- Joins the waist and both hip drives of a running biped. Datum: the point where the vertical waist axis meets both hip pitch axes, which slope 18° down and outward.
- Hip drives: flat Ø164 rear faces, square to their axes, 34 mm out. Each has eight M4 screws and four 4 mm dowels on a 156 mm circle; the dowels stand out 6.5 mm.
- A Ø90 circuit board with plugs stands on each rear face. Cables reach both boards from the waist's bore.
- Waist output: faces down at z = 83, with a Ø36 pilot, six M6 screws and a 5 mm dowel on a 54 mm circle. Its bearing's inner ring, bore 70, reaches down to z = 78 and must be clamped within Ø75.
- Two 6 mm stop pins, front and rear on a 111 mm circle, reach down to z = 68. Stop them 48° each way.
- A printed bumper, which takes the knock when the robot sits down, hangs underneath on two M3 screws, 12 mm before and behind the waist axis. A blanking plug closes a 20 mm port in front.
- Loads: 2,000 N up at either hip, 161 mm off centre; 320 N·m about each pitch axis.
- Two a year.

The two sloping seats and the flat top make a wedge: 118 mm wide at the top, about 11 mm at the bottom. At two a year I mill it from a 7075 billet, and drill the seats on an angle plate.

The boards and plugs behind the drives need room, so one large opening runs through from seat to seat. It leaves 10 mm walls front and rear and a 19 mm roof under the waist; the rim all round carries the seats' threads. Each pitch torque goes into four dowels: 320/(4 × 0.078) = 1.03 kN each, or 39 MPa on the aluminium.

A round boss rises from the roof. Its spigot enters the waist bearing by 5 mm and its Ø75 shoulder clamps the inner ring. The M6 heads bear on the opening's ceiling. Four 7 mm grooves in the edges of the narrow floor let a key reach four of them; the other two are reached beside the floor. All six are tightened before the hip drives go on, which block the key's way. Short grooves in the top's edges catch the stop pins. Slots in front vent the boards.

CAD program (FreeCAD, mm):

```python
"""Pelvis."""

import FreeCAD as App
import Part
from FreeCAD import Vector
from math import acos, atan2, cos, degrees, hypot, radians, sin, tan

CANT = 18  # the hip pitch axes slope down and outward
WAIST_RANGE = (-45, 45)
OVERRUN = 3  # from a limit to the hard stop that guards the cables, and on which the axis learns which turn its rotor is in
LEAD = 0.4  # lead-in chamfer
SLIP = 0.04
FREE = 0.05
PITCH = {3: 0.5, 4: 0.7, 5: 0.8, 6: 1, 8: 1.25, 10: 1.5}
CLEAR = {3: 3.4, 4: 4.5, 5: 5.5, 6: 6.6}
HIP_ROLLER_BORE, HIP_ROLLER_WIDTH = 70, 13  # RB7013, where a leg or the torso hangs on one ring: 27.7 kN static, against 12.3 kN at the peaks of pitch and roll
STOP_PIN, STOP_PIN_OUT, STOP_GROOVE, CASE_PIN = (6, 16), 7, 7, (4, 16)  # hardened dowels: the stops of waist and yaw, in pairs, and those that take a housing's torque
LARGE_OUTSIDE, LARGE_STATOR = 164, 148
LID = 3.5
DRUM_FRONT_PCD = 111
RETAINER = 10
FACE, ROLLER_BACK = 2, -6  # the output's face, and the back of its bearing
INNER_LAND = 75
PILOT_D, PILOT_HEIGHT, OUTPUT_PCD, OUTPUT_SCREWS, DOWEL_ANGLE = 36, 3, 54, 6, 30
CABLE_HOLE = 24
PELVIS_SEAT, PELVIS_TOP, PELVIS_CEILING, WAIST_Z = 34, 72, 53, 85
PELVIS_MIDDLE = -PELVIS_SEAT * sin(radians(CANT))
PELVIS_VENTS = ((8, 36), (-14, 30), (-36, 20))  # height, length
PORT_ANGLE, PORT_D, PORT_SEAT = 36, 20, 80
BUMPER_SCREWS = ((-12, 0), (12, 0))
CENTRE = [(0, 0)]


def side(y):
    """The plane at y; facing -Y, its coordinates are (x, z)."""
    return frame((0, y, 0), (0, -1, 0), (0, 0, 1))


def front(x):
    """The plane at x; facing +X, its coordinates are (y, z)."""
    return frame((x, 0, 0), (1, 0, 0), (0, 0, 1))


def level(z, facing=1):
    """The plane at z; facing +Z, its coordinates are (x, y)."""
    return frame((0, 0, z), (0, 0, facing), (0, facing, 0))


def frame(origin, z, y):
    y, z = Vector(*y), Vector(*z)
    return App.Placement(Vector(*origin), App.Rotation(y.cross(z), y, z, "ZXY"))


def shift(x, y, z=0):
    return App.Placement(Vector(x, y, z), App.Rotation())


def placed(shape, placement):
    return shape.transformed(placement.toMatrix())


def polar(radius, angle, about=(0, 0)):
    return about[0] + radius * cos(radians(angle)), about[1] + radius * sin(radians(angle))


def on_circle(pcd, angles, about=(0, 0)):
    return [polar(pcd / 2, angle, about) for angle in angles]


def bolt_circle(pcd, count, start=0, about=(0, 0)):
    return on_circle(pcd, [start + 360 * k / count for k in range(count)], about)


def arc(*points):
    return Part.Arc(*[Vector(x, y, 0) for x, y in points]).toShape()


def belt(*circles):
    """The face inside a belt laid anticlockwise round circles (x, y, r): r = 0 is a corner, r < 0 a hollow."""
    spans = []
    for (x0, y0, r0), (x1, y1, r1) in zip(circles, circles[1:] + circles[:1]):
        normal = degrees(atan2(y1 - y0, x1 - x0) - acos((r0 - r1) / hypot(x1 - x0, y1 - y0)))
        spans.append((polar(r0, normal, (x0, y0)), polar(r1, normal, (x1, y1)), normal))
    edges = []
    for (x, y, r), before, after in zip(circles, spans[-1:] + spans, spans):
        if r:
            wrap = (after[2] - before[2]) % 360 - 360 * (r < 0)
            edges.append(arc(before[1], polar(r, before[2] + wrap / 2, (x, y)), after[0]))
        edges.append(Part.LineSegment(Vector(*after[0], 0), Vector(*after[1], 0)).toShape())
    return Part.Face(Part.Wire(edges))


def revolved(profile):
    """The solid turned about Z from a profile of (diameter, z)."""
    points = [Vector(d / 2, 0, z) for d, z in profile]
    return Part.Face(Part.makePolygon(points + points[:1])).revolve(Vector(0, 0, 0), Vector(0, 0, 1), 360)


def bored(plane, spots, steps):
    """Stepped holes (diameter, depth) into the face that lies in the plane."""
    profile = [(0, -steps[0][1])] + [(d, -depth) for d, depth in steps]
    if steps[-1][0]:
        profile.append((0, -steps[-1][1]))
    cutter = revolved(profile)
    return [placed(cutter, plane * shift(x, y)) for x, y in spots]


def drilled(plane, spots, d, depth):
    return bored(plane, spots, [(d, 0), (d, depth)])


def seat(plane, spots, d, depth, *below):
    """A fitting bore with its lead-in, and the steps that follow below it."""
    return bored(plane, spots, [(d + 2 * LEAD, 0), (d, LEAD), (d, depth), *below])


def tapped(plane, spots, d, depth):
    """Blind threads; the tap drill goes three pitches further."""
    core, floor = d - PITCH[d], depth + 3 * PITCH[d]
    return bored(plane, spots, [(d, 0), (d, depth), (core, depth), (core, floor), (0, floor + core / 2 * tan(radians(20)))])


def output_socket(plane, depth):
    """Where a link sits on a drive's output: pilot, dowel, six screws and the cable's way. The plane faces the drive."""
    way = [(CABLE_HOLE, PILOT_HEIGHT + 0.5), (CABLE_HOLE, depth)]
    return (seat(plane, CENTRE, PILOT_D, PILOT_HEIGHT + 0.5, *way)
            + drilled(plane, on_circle(OUTPUT_PCD, [-DOWEL_ANGLE]), 5.05, depth)
            + drilled(plane, bolt_circle(OUTPUT_PCD, OUTPUT_SCREWS), CLEAR[6], depth))


def output_boss(plane, height):
    """Stands on a link and meets a drive's output; its shoulder clamps the bearing's inner ring."""
    sunk = ROLLER_BACK + HIP_ROLLER_WIDTH - FACE
    spigot = HIP_ROLLER_BORE - SLIP
    boss = revolved([(0, 0), (spigot - 2 * LEAD, 0), (spigot, -LEAD), (spigot, -sunk),
                     (INNER_LAND, -sunk), (INNER_LAND, -height), (0, -height)])
    return placed(boss, plane)


def reamed(plane, spots, d, depth):
    """Blind holes for dowels that go in this deep."""
    return bored(plane, spots, [(d, 0), (d, depth + 0.5), (0, depth + 0.5 + d / 2 * tan(radians(20)))])


def swing(limits):
    """Half the angle between a joint's hard stops."""
    return (limits[1] - limits[0]) / 2 + OVERRUN


def stop_grooves(plane, radius, middles, limits, depth):
    """Arcs in which stop pins run."""
    half = swing(limits) - degrees((STOP_GROOVE - STOP_PIN[0]) / 2 / radius)
    r = STOP_GROOVE / 2
    grooves = []
    for middle in middles:
        start, end = middle - half, middle + half
        outline = Part.Wire([
            arc(*[polar(radius + r, a) for a in (start, middle, end)]),
            arc(polar(radius + r, end), polar(r, end + 90, polar(radius, end)), polar(radius - r, end)),
            arc(*[polar(radius - r, a) for a in (end, middle, start)]),
            arc(polar(radius - r, start), polar(r, start - 90, polar(radius, start)), polar(radius + r, start)),
        ])
        grooves.append(placed(Part.Face(outline).extrude(Vector(0, 0, -depth)), plane))
    return grooves


RIB_PCD = min((LARGE_OUTSIDE + LARGE_STATOR) / 2, LARGE_OUTSIDE - 7.4)
LARGE_SCREWS, LARGE_PINS = bolt_circle(RIB_PCD, 8, 22.5), bolt_circle(RIB_PCD, 4)
CASE_PIN_IN = 6  # into the housing; it passes the rear plate, and the rest goes into the link
CASE_PIN_OUT = CASE_PIN[1] - CASE_PIN_IN - LID


def pitch_seat(hand, reach=PELVIS_SEAT):
    """On the pitch axis of the left (1) or right (-1) hip: Z outward, Y to the rear."""
    outward = Vector(0, hand * cos(radians(CANT)), -sin(radians(CANT)))
    return frame(outward * reach, outward, (-1, 0, 0))


WAIST_DRIVE = frame((0, 0, WAIST_Z), (0, 0, -1), (1, 0, 0))
KEY_WAYS = on_circle(OUTPUT_PCD, (30, 150, 210, 330))  # to the waist screws
PORT = App.Placement(Vector(0, 0, PELVIS_MIDDLE), App.Rotation(Vector(0, 1, 0), 90 - PORT_ANGLE)) * shift(0, 0, PORT_SEAT)


def facing_output(drive):
    return drive * level(FACE, -1)


radius = LARGE_OUTSIDE / 2
width = Vector(0, 0, 2 * radius)
outside = belt((0, PELVIS_MIDDLE, radius), (41, PELVIS_TOP, 0), (-41, PELVIS_TOP, 0))  # sharp top edges
inside = belt((-12, -13, 60), (12, -13, 60), (18, 0, 52), (29, PELVIS_CEILING - 9, 9), (-29, PELVIS_CEILING - 9, 9), (-18, 0, 52))
piece = placed(outside.extrude(width), side(radius)).cut(placed(inside.extrude(width), side(radius)))

beyond = Part.makeBox(400, 400, 400, Vector(-200, -200, 0))
for hand in (1, -1):
    piece = piece.cut(placed(beyond, pitch_seat(hand)))

for hand in (1, -1):
    plane = pitch_seat(hand)
    thin = [spot for spot in LARGE_SCREWS if plane.multVec(Vector(*spot, 0)).z < -60]  # these meet in the middle
    piece = piece.cut(tapped(plane, [spot for spot in LARGE_SCREWS if spot not in thin], 4, 8.5))
    piece = piece.cut(tapped(plane, thin, 4, 8.5 + hand * 0.2))
    piece = piece.cut(reamed(plane, LARGE_PINS, CASE_PIN[0] + FREE, CASE_PIN_OUT))

piece = piece.fuse(output_boss(facing_output(WAIST_DRIVE), WAIST_Z - FACE - PELVIS_TOP)).removeSplitter()
piece = piece.cut(stop_grooves(level(WAIST_Z - RETAINER), DRUM_FRONT_PCD / 2, (0, 180), WAIST_RANGE, STOP_PIN_OUT + 0.5))
piece = piece.cut(output_socket(facing_output(WAIST_DRIVE), WAIST_Z - FACE - PELVIS_CEILING))
piece = piece.cut(drilled(level(-40), KEY_WAYS, 7, 60))

vents = []
for z, length in PELVIS_VENTS:
    reach = (length - 8.5) / 2
    slot = belt((-reach, 0, 8.5 / 2), (reach, 0, 8.5 / 2)).extrude(Vector(0, 0, -20))
    vents.append(placed(slot, front(radius) * shift(0, z)))
piece = piece.cut(vents)

piece = piece.cut(bored(PORT, CENTRE, [(28, -8), (28, 0), (PORT_D, 0), (PORT_D, 18)]))
piece = piece.cut(tapped(level(PELVIS_MIDDLE - radius, -1), BUMPER_SCREWS, 3, 8))

result = piece.removeSplitter()
Part.show(result)
```
